Where a servo's lead leaves its plastic case, something must anchor it and stop it kinking. Distances are from the inner face of the case's end wall, outward.

1. Lead: three PVC wires side by side, each 1.2 mm, 3.6 mm wide in all.
2. Wall: 1.0 mm thick. Once the case is closed, the opening round the lead is 4.6 x 2.2 mm; during assembly it is open at the top, and the lead slides down into it.
3. A circuit board's edge stands 0.95 mm inside the wall.
4. A tug of 10 N, or a push, must not move the lead at its solder joints.
5. The opening should be closed against dust.
6. Outside, keep within 8 mm of the wall's inner face, and soft enough to bend when the servo is fitted.
7. 100,000 a year.

A clip or knot inside would need more than the 0.95 mm in front of the board. I mould TPU straight onto the lead instead, since it bonds to PVC and grips all three wires along its whole length.

A groove, 1.0 mm wide, holds the wall. Its core is 4.8 x 2.4 mm, so the opening squeezes it by 0.1 mm a side and closes round it. Inside, a flange of 5.6 x 4.8 mm takes the pull. It is 0.8 mm thick and just clears the board. Ten newtons over about 11 mm² of flange is 0.9 MPa in shear, little for TPU, though the bond to the wires should be pulled in a test. The shoulder outside takes a push.

From that shoulder a tail tapers from 5.6 x 3.4 to 4.9 x 2.4 mm, ending about 6.1 mm from the wall's inner face. It grows more flexible toward its tip, so the wires bend gradually, and it gives way while the servo is fitted.

CAD program (CadQuery, mm):

```python
"""Strain relief. Moulded onto the lead, which it anchors. Along x from the flange's face against the wall."""

from math import radians, sqrt, tan
import cadquery as cq

CASE_L = 23.0
SEAM_Z = 16.1
WALL = 1.0  # the case's end wall
TUB_DRAFT = 0.8
EDGE_R = 0.25
WIRE_D = 1.2
RELIEF_Z, RELIEF_TIP_X = 6.0, 16.5
RELIEF_W, RELIEF_H, RELIEF_TIP_W, RELIEF_TIP_H, RELIEF_R = 5.6, 3.4, 4.9, 2.4, 0.7
FLANGE_H, FLANGE_T, GROOVE_W, GROOVE_H = 4.8, 0.8, 4.8, 2.4  # the wall lies in the groove between flange and shoulder
RELIEF_X = CASE_L / 2 - WALL - (SEAM_Z - RELIEF_Z) * tan(radians(TUB_DRAFT))


def lead_section(plane):
    """Three wires side by side, and the web that joins them."""
    r = WIRE_D / 2
    h = WIRE_D / 4  # half the web's thickness
    dx = sqrt(r**2 - h**2)  # from a wire's centre to where the web meets it
    return (
        plane.moveTo(-WIRE_D + dx, h)
        .lineTo(-dx, h)
        .threePointArc((0, r), (dx, h))
        .lineTo(WIRE_D - dx, h)
        .threePointArc((WIRE_D + r, 0), (WIRE_D - dx, -h))
        .lineTo(dx, -h)
        .threePointArc((0, -r), (-dx, -h))
        .lineTo(-WIRE_D + dx, -h)
        .threePointArc((-WIRE_D - r, 0), (-WIRE_D + dx, h))
        .close()
    )


def rounded_rect(width, height):
    return cq.Sketch().rect(width, height).vertices().fillet(RELIEF_R)


lead = lead_section(cq.Workplane("YZ", origin=(-FLANGE_T, 0, 0))).extrude(RELIEF_TIP_X)
groove = cq.Workplane("YZ").placeSketch(rounded_rect(GROOVE_W, GROOVE_H)).extrude(WALL)
flange = cq.Workplane("YZ").placeSketch(rounded_rect(RELIEF_W, FLANGE_H)).extrude(-FLANGE_T)

relief = (
    cq.Workplane("YZ", origin=(WALL, 0, 0))
    .placeSketch(
        rounded_rect(RELIEF_W, RELIEF_H),
        rounded_rect(RELIEF_TIP_W, RELIEF_TIP_H).moved(
            cq.Location(cq.Vector(0, 0, RELIEF_TIP_X - RELIEF_X - WALL))
        ),
    )
    .loft(ruled=True)
    .faces(">X")
    .edges()
    .fillet(EDGE_R)
    .union(groove)
    .union(flange)
    .cut(lead)
)

result = relief
```
